Four of these stand in each delivery robot, 4,000 a year, and hold a 3 mm aluminium deck 169 mm above a 4 mm steel base plate, face to face, right beside the wheel suspension that carries the cabinet's weight. Each takes up to 400 N down and 100 N sideways in a hard stop, and is held at both ends by an M8 x 16 screw through a 9 mm hole in the plate. A suspension pin's clip comes within 12 mm of the column's axis, so it can be 22 mm across at most, and the place is dry and indoors.

Length and threads are given; what is left to choose is the section and the material.

A round bar of 16 mm leaves 4 mm of metal all round an M8 thread and 4 mm of air to the clip. In 6061-T6 its threaded ends would yield only at some 36 kN, so the 400 N hardly matters. Sideways, 100 N between two clamped ends gives 8.5 N m, or about 22 MPa at the threaded part. The diameter follows from the thread and from a broad end face on the plates, not from strength.

It is turned from bar, which gives square ends and a true length; the deck would rock on columns of unlike length. The threads are 16 mm deep. The screws enter 12 mm at the base plate and 13 at the deck, so they never bottom. The tap drill runs 6 mm further for chips, and the edges have 0.5 mm chamfers.

CAD program (build123d, mm):

```python
"""Column."""

from build123d import *

BASE_Z, BASE_T = 40, 4
BASE_TOP = BASE_Z + BASE_T
SHELF_Z = 100
SHELF_T = 3
SHELF_TOP = SHELF_Z + SHELF_T
DECK_Z = 213
PILLAR_D, PILLAR_THREAD = 16, 16
UP = (Align.CENTER, Align.CENTER, Align.MIN)
DOWN = (Align.CENTER, Align.CENTER, Align.MAX)
PILLAR_H = DECK_Z - SHELF_TOP
END_CHAMFER = 0.5
TAP_ROOM = 6
PILLAR_SIZES = (PILLAR_H, 8, 6.8, PILLAR_THREAD)
COLUMN_SIZES = (DECK_Z - BASE_TOP, *PILLAR_SIZES[1:])


def tapped_bar(length, size, tap_drill, depth):
    with BuildPart() as bar:
        Cylinder(PILLAR_D / 2, length, align=UP)
        chamfer(bar.edges().filter_by(GeomType.CIRCLE), END_CHAMFER)
        for z, align in ((0, UP), (length, DOWN)):
            with Locations((0, 0, z)):
                Cylinder(size / 2, depth, align=align, mode=Mode.SUBTRACT)
                Cylinder(tap_drill / 2, depth + TAP_ROOM, align=align, mode=Mode.SUBTRACT)
    return bar.part


result = tapped_bar(*COLUMN_SIZES)
```
